We need the bed of a linear axis that lies on a machine table; 200 a year. Measure x from its centre line, y from the outer face of the 3 mm end plate, z from the table.

- Two rails, 15 mm wide: centres x = ±33, undersides z = 18, M4 screws every 60 mm from y = 28 to 628.
- Ball screw at z = 32. Its end blocks have feet 46.8 wide and 30 long at z = 4.5, starting at y = 3 and ending at y = 643. Each has four M5 threads underneath, at x = ±14, 7 and 23 mm from its outer end.
- The moving nut reaches down to z = 12, its 44 mm bracket to z = 13.
- Guide blocks reach x = ±50. The carriage's wings pass at z = 49.5.
- A sensor rail bolts to the face at x = 60, with M3 screws at y = 39, 270 and 495, z = 18.5. A cable tray bolts to that at x = -60, with M4 screws at y = 80, 330 and 580, z = 7.5. An M4 earth screw goes into the same face at y = 625, z = 37.
- Two M3 screws at x = ±55.5, z = 20 hold the end plate. At y = 643 two M5 screws at x = ±52, z = 9 also hold the end block.

Loads are 70 N m of roll and 1,080 N of thrust. M6 bolts hold it from below, or from inside. Dry dust.

A constant section 640 mm long suits an extrusion in 6063-T6; only what locates something is milled.

- The shelves come 19.5 mm high and are milled to 18. That leaves a 1.5 mm shoulder at x = ±40.5 to press each rail against.
- The seats for the feet, 47 mm wide, are milled in the same set-up, so screw and rails agree.
- Hollows of 19 × 8 mm under the rails save metal and leave 7 mm for the M4 threads.
- The channel is 46 mm wide, 1 mm clear of the bracket on each side. The side walls are 5 mm thick, 9 mm at head and foot, and end at 48, under the wings.
- Twelve M6 threads serve bolts from below, and two reamed holes take dowels. Twelve clearance holes in the 5 mm floor serve bolts from inside. These are spot-faced 1.5 mm: a 6 mm head on a 1.6 mm washer then tops out at 11.1, under the nut at 12.

The model, in build123d:

```python
"""X body."""

from typing import NamedTuple
from build123d import *

UP, DOWN, RIGHT, LEFT, REAR, FRONT = (0, 0, 1), (0, 0, -1), (1, 0, 0), (-1, 0, 0), (0, 1, 0), (0, -1, 0)
SIDES = (-1, 1)
STANDING = (Align.CENTER, Align.CENTER, Align.MIN)
DOWEL_SLOT = (1, 0.02)  # a dowel's slot is so much longer and wider than its nominal size
PITCH = {2: 0.4, 3: 0.5, 4: 0.7, 5: 0.8, 6: 1.0}  # ISO metric coarse
CLEAR = {2: 2.4, 3: 3.4, 4: 4.5, 5: 5.5, 6: 6.6}
COUNTERBORE = {2: 4.2, 3: 6, 4: 7.5, 5: 9, 6: 10.5}
SUNK_HEAD = 2.24


class Guide(NamedTuple):
    """A profile rail and its block."""
    name: str
    width: float
    height: float
    pitch: float
    screw: int
    screw_length: float
    sink: float
    block: tuple  # width, length, top above the rail's seat
    gap: float  # under the block
    holes: tuple  # across, along
    thread: float
    grams: tuple  # rail a metre, block


class Plug(NamedTuple):
    name: str
    size: tuple  # width, length, height
    bevel: float
    screws: tuple  # along its length
    spigot: tuple  # width, length, place; no kind fits the socket of another
    shift: float  # from the middle of the motor's side


class Servo(NamedTuple):
    """An AC servo motor: the shaft points along +z from the flange's face."""
    name: str
    frame: float
    flange: float
    pilot: tuple  # diameter, height
    circle: float
    screw: int
    notch: float
    shaft: tuple  # diameter, length
    key: tuple  # width, where it begins
    lengths: tuple  # stator, brake, encoder cap
    plugs: tuple  # power, encoder: (plug, depth behind the flange, side, lead's way)
    grams: int


POWER_PLUG = Plug("Power plug", (26, 26, 14), 7, (-9.5, 9.5), (14, 7, 0), -4)
ENCODER_PLUG = Plug("Encoder plug", (20, 26, 10), 6, (-9.5, 9.5), (9, 9, 0), -4)


def servo_60(watts, stator, grams):
    return Servo(f"AC servo motor {watts} W 200 V 3000 rpm, 60 frame, absolute encoder", 60, 7, (50, 3), 70, 5, 10, (14, 30), (5, 13), (stator, 0, 4),
                 ((POWER_PLUG, stator - 41, 1, REAR), (ENCODER_PLUG, stator - 10, 1, REAR)), grams)


class Module(NamedTuple):
    name: str
    half: float  # half the width of body and carriage
    wall_top: float
    lip: float
    side_lines: tuple
    end: float  # of the body
    cover_half: float
    skirt: float  # the cover's lower edge, its shoulder and its crown
    eave: float
    crown: float
    crease: float
    cover_screw: float
    cap_screw: tuple
    guide: Guide
    rail_x: float
    seat: float
    void: tuple  # outer side and top of the hollow under each rail
    bolts: tuple  # along the floor
    carriage: float  # its length, and its middle as drawn
    at: float
    travel: tuple  # the working stroke
    buffer: tuple  # diameter and height of its axis
    pad: float
    wing: float  # underside of the slide's wings, and floor of the slot under the cover's edge
    slot: float
    deck: tuple  # half width, top
    pocket: tuple  # round the ball nut
    split: float  # between slide and table
    table: float
    row: float  # of the table's holes
    table_screws: tuple  # thread, length, places
    mount: tuple  # thread, places
    dowel: tuple  # diameter, length, place, how far it stands out of the table
    bracket_screw: tuple  # length, how deep its head lies
    motor: Servo
    offset: float  # from screw to motor
    sensor_rail: tuple  # from, to, its screws
    flag: float


X = Module("X", half=60, wall_top=48, lip=9, side_lines=(), end=643, cover_half=49.5, skirt=60, eave=68, crown=78, crease=34, cover_screw=20, cap_screw=(55.5, 20),
           guide=Guide("EGR15U", 15, 12.5, 60, 4, 16, 5.3, (34, 56.8, 24), 4.5, (26, 26), 5, (1250, 150)), rail_x=33, seat=18, void=(46, 11), bolts=tuple(range(60, 600, 100)),
           carriage=204, at=464, travel=(-340, 60), buffer=(20, 54), pad=49.5, wing=49.5, slot=59, deck=(40.5, 66), pocket=(88, 84), split=66, table=84, row=54.5, table_screws=(4, 20, (-93, -45, 30, 70)),
           mount=(6, (-10, 93)), dowel=(5, 30, 10, 5), bracket_screw=(16, 4.5), motor=servo_60(400, 101, 1250), offset=110, sensor_rail=(8, 570, (39, 270, 495)), flag=10)
CAP = 3  # the end cap's thickness; the body begins behind it
FLOOR, SOLE, WALL, CHANNEL, RIB, SHOULDER, BOLT_X = 5, 3, 5, 23, 4, 1.5, 15  # inside of the body
BASE_X, BASE_DOWEL, SPOT_FACE = 53, (6, (110, 510)), (13, 1.5)  # X is bolted and pinned from below, or bolted from inside on washers
GROOVE = (1.5, 0.4)
SUPPORT = 12
END_SEAT, END_SEAT_R = (23.5, 40, 4.5), 8.5  # half width, length and floor of an end block's seat, milled with the rail seats
FOOT_SCREWS = (14, (7, 23))
PORT = (8, 9)
SENSOR_RAIL = 17
RAIL_Z = 10
TRAY = (80, 15)
X_TRAY_SCREWS = (80, 330, 580)
X_EARTH = (625, 37)


class Holes(NamedTuple):
    """A pattern of like holes that begin at spots. kind: drilled, reamed, slotted, tapped, counterbored or countersunk; the last three are sized by their thread."""
    kind: str
    size: float
    into: tuple
    depth: float
    spots: list
    through: bool = True
    sink: float = 0
    point: float = 0.36  # the drill's cone under a blind hole, in radii
    along: tuple = RIGHT  # a slot's long way

    @property
    def drill(self):
        return {"drilled": self.size, "reamed": self.size, "slotted": self.size}.get(self.kind) or (self.size - PITCH[self.size] if self.kind == "tapped" else CLEAR[self.size])

    @property
    def drill_depth(self):
        return self.depth + (0 if self.through else 2 * PITCH[self.size] if self.kind == "tapped" else 1 if self.kind == "reamed" else 0)

    def seats(self, lift=0):
        """Where the screws' heads bear."""
        way = Vector(self.into)
        return [Plane(Vector(spot) + way * (self.sink - lift), z_dir=-way).location for spot in self.spots]


def turned(*outline):
    """A solid of revolution about z, from (radius, z) corners."""
    with BuildPart() as part:
        with BuildSketch(Plane.XZ):
            Polygon(*outline, align=None)
        revolve(axis=Axis.Z)
    return part.part


def dowel_slots(h):
    """The mouths of a slotted pattern."""
    with BuildSketch(*[Plane(spot, x_dir=h.along, z_dir=h.into) for spot in h.spots]) as face:
        SlotOverall(h.size + DOWEL_SLOT[0], h.size + DOWEL_SLOT[1])
    return face.sketch


def bore(*patterns):
    """Cuts hole patterns into the part that is being built."""
    for h in patterns:
        if h.kind == "slotted":
            extrude(dowel_slots(h), h.depth, dir=h.into, mode=Mode.SUBTRACT)
            continue
        r, wide = h.drill / 2, h.size / 2
        if h.kind == "counterbored":
            mouth = [(COUNTERBORE[h.size] / 2, 0), (COUNTERBORE[h.size] / 2, -h.sink), (r, -h.sink)]
        elif h.kind == "countersunk":
            mouth = [(SUNK_HEAD * wide, 0), (r, r - SUNK_HEAD * wide)]
        elif h.kind == "tapped":
            mouth = [(wide, 0), (wide, -h.depth), (r, -h.depth)]
        else:
            mouth = [(r, 0)]
        wall = [] if h.kind == "tapped" and h.through else [(r, -h.drill_depth)]
        tool = turned((0, 0), *mouth, *wall, (0, -h.drill_depth - (0 if h.through else h.point * r)))
        with Locations(*h._replace(sink=0).seats()):
            add(tool, mode=Mode.SUBTRACT)


def across(y):
    """The section plane at y; its normal points to the front."""
    return Plane.XZ.offset(-y)


def outline(*corners):
    """A face from (x, y) or (x, y, radius) corners."""
    with BuildSketch() as face:
        area = sum(a[0] * b[1] - a[1] * b[0] for a, b in zip(corners, corners[1:] + corners[:1]))
        Polygon(*[c[:2] for c in (corners if area > 0 else corners[::-1])], align=None)
        for x, y, radius in (c for c in corners if len(c) == 3):
            fillet(face.vertices().sort_by_distance((x, y, 0))[0], radius)
    return face.sketch


def symmetric(*corners):
    """The same from its right half."""
    return outline(*corners, *[(-c[0], *c[1:]) for c in reversed(corners)])


def rail_span(m):
    start = CAP + SUPPORT + 2
    count = int((m.end - start - 10) / m.guide.pitch) + 1
    margin = min(m.guide.pitch, m.end - start - 4 - (count - 1) * m.guide.pitch) / 2
    return start, start + 2 * margin + (count - 1) * m.guide.pitch, [start + margin + k * m.guide.pitch for k in range(count)]


def body_section(m):
    shelf, inner, lip = m.seat + SHOULDER, m.half - WALL, m.half - m.lip
    ribs = [(lip, m.wall_top, 1), (lip, m.wall_top - 4, 1), (inner, m.wall_top - 7, 1), (inner, shelf + 9, 1), (lip, shelf + 6, 1), (lip, shelf, 1)]
    with BuildSketch() as face:
        add(symmetric((m.half, 0, 1), (m.half, m.wall_top, 3), *(ribs if m.lip > WALL else [(inner, m.wall_top, 1), (inner, shelf, 1)]), (CHANNEL, shelf), (CHANNEL, FLOOR, 0.4)))
        with Locations(*[(s * (CHANNEL + RIB + m.void[0]) / 2, (SOLE + m.void[1]) / 2) for s in SIDES]):
            RectangleRounded(m.void[0] - CHANNEL - RIB, m.void[1] - SOLE, 1.5, mode=Mode.SUBTRACT)
        if m.side_lines:
            with Locations(*[(s * m.half, z) for s in SIDES for z in m.side_lines]):
                Rectangle(2 * GROOVE[1], GROOVE[0], mode=Mode.SUBTRACT)
    return face.sketch


def foot_spots(m, z):
    """The screws of the support block, and those of the bearing block."""
    return [[(s * FOOT_SCREWS[0], end + way * y, z) for s in SIDES for y in FOOT_SCREWS[1]] for end, way in ((CAP, 1), (m.end, -1))]


def body_holes(m):
    holes = {
        "rails": Holes("tapped", m.guide.screw, DOWN, m.seat - m.void[1], [(s * m.rail_x, y, m.seat) for s in SIDES for y in rail_span(m)[2]]),
        "bolts": Holes("drilled", CLEAR[6], DOWN, FLOOR, [(s * BOLT_X, y, FLOOR) for s in SIDES for y in m.bolts]),
        "blocks": Holes("countersunk", 5, UP, END_SEAT[2], sum(foot_spots(m, 0), [])),
        "cap": Holes("tapped", 3, REAR, 8, [(s * m.cap_screw[0], CAP, m.cap_screw[1]) for s in SIDES], False),
        "ports": Holes("tapped", 5, FRONT, 14, [(s * (m.half - PORT[0]), m.end, PORT[1]) for s in SIDES], False),
        "sensor rail": Holes("tapped", 3, LEFT, 5.5, [(m.half, y, RAIL_Z + SENSOR_RAIL / 2) for y in m.sensor_rail[2]], False)}
    if m is X:
        holes["tray"] = Holes("tapped", 4, RIGHT, 9, [(-m.half, y, TRAY[1] / 2) for y in X_TRAY_SCREWS], False)
        holes["earth"] = Holes("tapped", 4, RIGHT, WALL, [(-m.half, *X_EARTH)])
        holes["base"] = Holes("tapped", 6, UP, 12, [(s * BASE_X, y, 0) for s in SIDES for y in m.bolts], False)
        holes["base dowels"] = Holes("reamed", BASE_DOWEL[0], UP, 10, [(BASE_X, y, 0) for y in BASE_DOWEL[1]], False)
        holes["spot faces"] = Holes("drilled", SPOT_FACE[0], DOWN, SPOT_FACE[1], holes["bolts"].spots, False, point=0)
    return holes


def way(frame, direction):
    return [round(v, 5) for v in (frame * Pos(direction)).position - frame.position]


m = X

with BuildPart() as part:
    extrude(across(m.end) * body_section(m), m.end - CAP)
    with Locations((0, m.end / 2, m.seat)):  # both rail seats, each with its datum shoulder
        Box(2 * m.rail_x + m.guide.width, m.end, 2 * SHOULDER, align=STANDING, mode=Mode.SUBTRACT)
    with BuildSketch(Plane.XY.offset(END_SEAT[2])):
        with Locations((0, CAP), (0, m.end)):
            RectangleRounded(2 * END_SEAT[0], 2 * END_SEAT[1], END_SEAT_R)
    extrude(amount=m.seat, mode=Mode.SUBTRACT)
    bore(*body_holes(m).values())

result = part.part
```
